A spinning satellite has an equipment bay on each long side, and this wall carries one. Datum: the wall's centre, x lengthwise, y rearward.
- It fills the 8 mm between deck edge (y = 0) and rib feet, from x = −433 to 433 and y = −175 to 175.
- M5 screws: deck at x = −360, −261, 47, 85, 393; ribs at x = −280, 66, 412, each at y = −125, 25, 125; end walls at y = −130, 40, 130.
- 4 mm dowels: deck x = −180, 200; ribs y = −60, 70; ends y = −60.
- M4 skin screws enter both long edges, mostly 130 mm apart. At the middle of the rear edge, two M4 screws 42 mm apart hold a rest for the folded solar wings instead.
- An 80 × 12 mm beam crosses the front edge at x = −212, held by two M4 screws 60 mm apart.
- Payload feet: M5, 306 × 110 mm, about x = −107 and 239, y = 30 or 13. The boxes pull outward with 134 N.
- Balance discs, 80 mm, at (−390, 126) and (365, −124), on M4 studs 52 mm apart.
- Cables must pass. Their clips take M4 screws at x = −107, 55, 239, each at y = −118, 82, 118. Keep it light.
- Four a year.

The wall is mostly a place for threads, so I want solid metal at the holes and little elsewhere. Plate in 6061-T6 does that. Solid, it would weigh 866 × 350 × 8 mm × 2.7 g/cm³ = 6.5 kg.

A laser cuts the outline, the notch for the beam and ten windows with 12 mm corners, which pass the cables. The mill then pockets one face to a 2 mm floor. A 3 mm rim stays along each edge and window. A 32 mm chord stays along the deck, 10 mm lands under the ribs, and full-thickness pads under the balance discs.

Screws that enter an edge get bosses 11 mm wide and 20 mm deep, because an M5 thread in 8 mm plate has only 1.5 mm of metal on each side. The wall carries the holes for both payload positions, so one piece serves either bay. With four a year, a cutting program and a drill jig are all the tooling it needs.

The model, in FreeCAD:

```python
"""Long web. Pocketed from one face, but for its middle chord and the lands under the ribs and the weights."""

import FreeCAD as App
import Part
from FreeCAD import Vector

HALF_LENGTH, HALF_DEPTH = 445, 175  # over the frame
LIP_SCREW_X = (-390, -260, -130, 0, 130, 260, 390)
PLATE_T = 8
BULKHEAD_T = 12
WINDOW_R = 12
RIB_X = (-280, 66, 412)
CORE_X = HALF_LENGTH - BULKHEAD_T
DECK_SCREW_X = (-360, -261, 47, 85, 393)
WEB_SCREW_Y = (-130, 40, 130)
RIB_SCREW_Y = (-125, 25, 125)
WEB_WINDOWS = [(-410, -308, -153, -16), (-410, -308, 16, 80), (-252, -115, -143, -16), (-252, -115, 16, 153), (247, 312, -153, -16), (247, 384, 16, 153)] + [
    (x0, x1, y0, y1) for x0, x1 in ((-99, 38), (94, 231)) for y0, y1 in ((-153, -16), (16, 153))]
POCKET_FLOOR, POCKET_RIM, POCKET_R, POCKET_LEAST = 2, 3, 4.5, 20  # each plate is pocketed from one face; no pocket is shorter than the last size
BOSS_D = 14
EDGE_BOSS = (11, 20)
WEB_CHORD = 16
WEB_POST = 8
RIB_LAND = 10
DOWEL_D, DOWEL_L, DECK_DOWEL_X, RIB_DOWEL_Y, WEB_DOWEL_Y = 4.1, 18, (-180, 200), (-60, 70), -60  # coiled pins, drilled through both plates of a joint
MAST_AT = (-212, 14)
DOUBLER_W = 80
DOUBLER_T = 12
DOUBLER_PITCH = 60
REST_PITCH = 42
PAYLOAD = (280, 140, 150)
PAYLOAD_Y = {1: 30, -1: 13}
WEIGHT_D = 80
WEIGHT_PITCH = 52
WEIGHT_AT = {"rear": (-390, 126), "front": (365, -124)}
LANE_Y = {"rear": 136, "firing": 100, "front": -136}
CLIP_D = 20
CLIP_X = (-107, 55, 239)
CLIP_SCREW = 18
CLEAR = {3: 3.4, 4: 4.5, 5: 5.5, 6: 6.6}
PITCH = {3: 0.5, 4: 0.7, 5: 0.8, 6: 1, 8: 1.25}
SIDES = (-1, 1)


def on_edge(end, x, y=HALF_DEPTH):
    """A seat (position, outward direction) on the front (-1) or rear (1) edge."""
    return Vector(x, end * y, 0), Vector(0, end, 0)


def on_end(end, y, x=CORE_X):
    """A seat on the left (-1) or right (1) end."""
    return Vector(end * x, y, 0), Vector(end, 0, 0)


def drilled(points, d):
    return [Part.makeCylinder(d / 2, 2 * PLATE_T, Vector(x, y, -PLATE_T)) for x, y in points]


def tapped(seats, d, depth):
    """Blind threads; the tap drill goes three pitches further."""
    holes = []
    for at, out in seats:
        holes.append(Part.makeCylinder(d / 2, depth, at, out * -1))
        holes.append(Part.makeCylinder((d - PITCH[d]) / 2, depth + 3 * PITCH[d], at, out * -1))
    return holes


def doweled(seats):
    """The blind ends of the dowels that start at these seats."""
    return [Part.makeCylinder(DOWEL_D / 2, DOWEL_L + 2, at, out * -1) for at, out in seats]


def rounded_box(x0, x1, y0, y1, r):
    box = Part.makeBox(x1 - x0, y1 - y0, 2 * PLATE_T, Vector(x0, y0, -PLATE_T))
    return box.makeFillet(r, [e for e in box.Edges if e.BoundBox.ZLength > PLATE_T])


def windows(boxes, margin=0):
    return [rounded_box(x0 - margin, x1 + margin, y0 - margin, y1 + margin, WINDOW_R + margin) for x0, x1, y0, y1 in boxes]


def bosses(points, width=BOSS_D):
    """Lands round the holes at these points. A land is (start, end, width)."""
    return [(p, p, width) for p in points]


def edge_bosses(seats, width, reach):
    """Lands along the holes that start at these seats."""
    lands = []
    for at, out in seats:
        end = at - out * reach
        lands.append(((at.x, at.y), (end.x, end.y), width))
    return lands


def land_shape(start, end, width):
    start, end = Vector(*start, -PLATE_T), Vector(*end, -PLATE_T)
    run = end - start
    if run.Length < 1:
        return Part.makeCylinder(width / 2, 2 * PLATE_T, start)
    tip = run * (width / 2 / run.Length)
    side = Vector(-tip.y, tip.x, 0)
    outline = Part.Wire([
        Part.LineSegment(start - side, end - side).toShape(),
        Part.Arc(end - side, end + tip, end + side).toShape(),
        Part.LineSegment(end + side, start + side).toShape(),
        Part.Arc(start + side, start - tip, start - side).toShape(),
    ])
    return Part.Face(outline).extrude(Vector(0, 0, 2 * PLATE_T))


def pockets(depth, lands):
    """Pockets in the plate's upper face. A rim stays along each edge and window, the lands stay, and every corner has the cutter's radius."""
    keep = POCKET_RIM + POCKET_R
    x, y = CORE_X - keep, HALF_DEPTH - keep
    way = Part.makeBox(2 * x, 2 * y, PLATE_T, Vector(-x, -y, -PLATE_T / 2))  # of the cutter's middle
    notch_x, notch_y = DOUBLER_W / 2 + 0.3 + keep, DOUBLER_T + keep
    kept = [rounded_box(MAST_AT[0] - notch_x, MAST_AT[0] + notch_x, -HALF_DEPTH - notch_y, -HALF_DEPTH + notch_y, keep)]
    kept += windows(WEB_WINDOWS, keep)
    kept += [land_shape(start, end, width + 2 * POCKET_R) for start, end, width in lands]
    way = way.cut(kept).removeSplitter()
    cuts = []
    for solid in way.Solids:
        field = [f for f in solid.Faces if f.BoundBox.ZMin > PLATE_T / 2 - 0.01][0]
        if field.BoundBox.DiagonalLength + 2 * POCKET_R > POCKET_LEAST:
            cuts.append(field.makeOffset2D(POCKET_R).extrude(Vector(0, 0, -depth)))
    return cuts


studs = [(x, y + i * WEIGHT_PITCH / 2) for x, y in WEIGHT_AT.values() for i in SIDES]
box_holes = [((RIB_X[k] + RIB_X[k + 1]) / 2 + i * (PAYLOAD[0] + 26) / 2, PAYLOAD_Y[up] + j * (PAYLOAD[1] - 30) / 2)
             for up in SIDES for k in (0, 1) for i in SIDES for j in SIDES]
clip_holes = [(x, y - CLIP_SCREW if y > 0 else y + CLIP_SCREW) for x in CLIP_X for y in LANE_Y.values()]
lip_holes = [on_edge(end, x) for end in SIDES for x in LIP_SCREW_X if x or end < 0]  # a rest takes the middle of each rear lip
lip_holes += [on_edge(1, i * REST_PITCH / 2) for i in SIDES]
lip_holes += [on_edge(-1, MAST_AT[0] + i * DOUBLER_PITCH / 2, HALF_DEPTH - DOUBLER_T) for i in SIDES]
end_screws = [on_end(s, y) for s in SIDES for y in WEB_SCREW_Y]
end_dowels = [on_end(s, WEB_DOWEL_Y, CORE_X + DOWEL_L / 2) for s in SIDES]
lands = [((-CORE_X, 0), (CORE_X, 0), 2 * WEB_CHORD)] + [((x, -HALF_DEPTH), (x, HALF_DEPTH), RIB_LAND) for x in RIB_X]
lands += [((x, -HALF_DEPTH), (x, HALF_DEPTH), 2 * WEB_POST) for x in CLIP_X[::2]] + [((x, y), (2 * x, y), WEIGHT_D) for x, y in WEIGHT_AT.values()]
lands += bosses(box_holes) + bosses(clip_holes, CLIP_D) + edge_bosses(lip_holes + end_screws + end_dowels, *EDGE_BOSS)

part = Part.makeBox(2 * CORE_X, 2 * HALF_DEPTH, PLATE_T, Vector(-CORE_X, -HALF_DEPTH, -PLATE_T / 2))
notch = Part.makeBox(DOUBLER_W + 0.6, 2 * DOUBLER_T, 2 * PLATE_T, Vector(MAST_AT[0] - DOUBLER_W / 2 - 0.3, -HALF_DEPTH - DOUBLER_T, -PLATE_T))
part = part.cut(windows(WEB_WINDOWS) + [notch])
part = part.cut(pockets(PLATE_T - POCKET_FLOOR, lands))

holes = drilled([(x, 0) for x in DECK_SCREW_X] + [(x, y) for x in RIB_X for y in RIB_SCREW_Y], CLEAR[5])
holes += drilled(box_holes, 5)
holes += drilled(clip_holes + studs, 4)
holes += drilled([(x, 0) for x in DECK_DOWEL_X] + [(x, y) for x in RIB_X for y in RIB_DOWEL_Y], DOWEL_D)
holes += doweled(end_dowels)
holes += tapped(lip_holes, 4, 12)
holes += tapped(end_screws, 5, 16)

result = part.cut(holes).removeSplitter()
Part.show(result)
```
